For the hip roll of a walking robot a cylinder must stop after 54 mm, though its steel barrel, 25 mm in bore and 118 mm long, is one that other axes use with a 72 mm stroke. The closures' noses, 18 mm across, reach 16 mm into each end, and the one on the rod's side has a 13 mm opening; the piston meets them with up to 3.4 kN at 7 MPa. The rod is ground to 10 mm up to a shoulder, beyond which an M8 stud runs on for 9 mm; the joint is tightened to 6 N m, and two pistons are needed a year.

The noses leave 118 − 32 = 86 mm, so for 54 mm of travel the piston has to be 32 mm long. Only 14 mm of that needs the full diameter, for the seal and guidance. The other 18 mm is a neck of 18 mm diameter on the rod's side, which meets the nose squarely: 3436 / 94 = 37 MPa on the ring where they touch.

I turn it from phosphor bronze, which slides on steel without seizing. The head is 24.92 mm, 0.08 mm under the bore, with a groove 2.6 mm wide and 21.6 mm at its floor for a 21 × 2 mm O-ring.

A 10 mm bore takes the ground rod through the neck and 4 mm into the head, so the rod centres the piston and the thread only pulls. M8 fills the last 10 mm. Two 3 mm holes, 16 mm apart in the far face, take a pin spanner for tightening.

The part in FreeCAD (millimetres):

```python
"""Necked piston."""

import FreeCAD as App
import Part
from FreeCAD import Vector

LEAD = 0.5  # lead-in of seats, bores and shaft ends
BORE = 25
ROD_D = 10
PISTON_PLAY = 0.08
STROKE = 72
ROLL_STROKE = 54
STOP_NECK = STROKE - ROLL_STROKE  # on the hip roll's piston
NOSE_D = 18
REGISTER_L = 4  # the piston's H7 seat on the rod's ground diameter
PISTON_L = 14
PISTON_GROOVE = (21.6, 2.6)
PIN_HOLE, PIN_HOLES_APART = (3, 4), 16  # for the pin spanner that tightens the piston to 6 N m: 4 kN, against 2.9 kN of pull
EYE_THREAD = 8
Z = Vector(0, 0, 1)


def bore(point, into, d, depth, lead=0.0):
    """The cutter of a hole from point, along into."""
    hole = Part.makeCylinder(d / 2, depth, point, into)
    if lead:
        hole = hole.fuse(Part.makeCone(d / 2 + lead, d / 2, lead, point, into))
    return hole


def turned(points):
    """A turned piece from its half section (r, z)."""
    section = Part.makePolygon([Vector(x, 0, z) for x, z in points + points[:1]])
    return Part.Face(section).revolve(Vector(0, 0, 0), Z, 360)


PIN_HOLES = [Vector(0, s * PIN_HOLES_APART / 2, -PISTON_L / 2) for s in (-1, 1)]
neck = STOP_NECK

r, floor, flank, face, nose = (BORE - PISTON_PLAY) / 2, PISTON_GROOVE[0] / 2, PISTON_GROOVE[1] / 2, PISTON_L / 2, NOSE_D / 2
end = [(floor, flank), (r, flank), (r, face - LEAD), (r - LEAD, face), (EYE_THREAD / 2, face)]
part = turned(end + [(x, -z) for x, z in end[::-1]])
part = part.fuse(turned([(0, face), (nose, face), (nose, face + neck - LEAD), (nose - LEAD, face + neck), (0, face + neck)])).removeSplitter()
part = part.cut(bore(Vector(0, 0, face + neck), -Z, ROD_D, neck + REGISTER_L, LEAD))
for point in PIN_HOLES:
    part = part.cut(bore(point, Z, *PIN_HOLE))

result = part.removeSplitter()
Part.show(result)
```
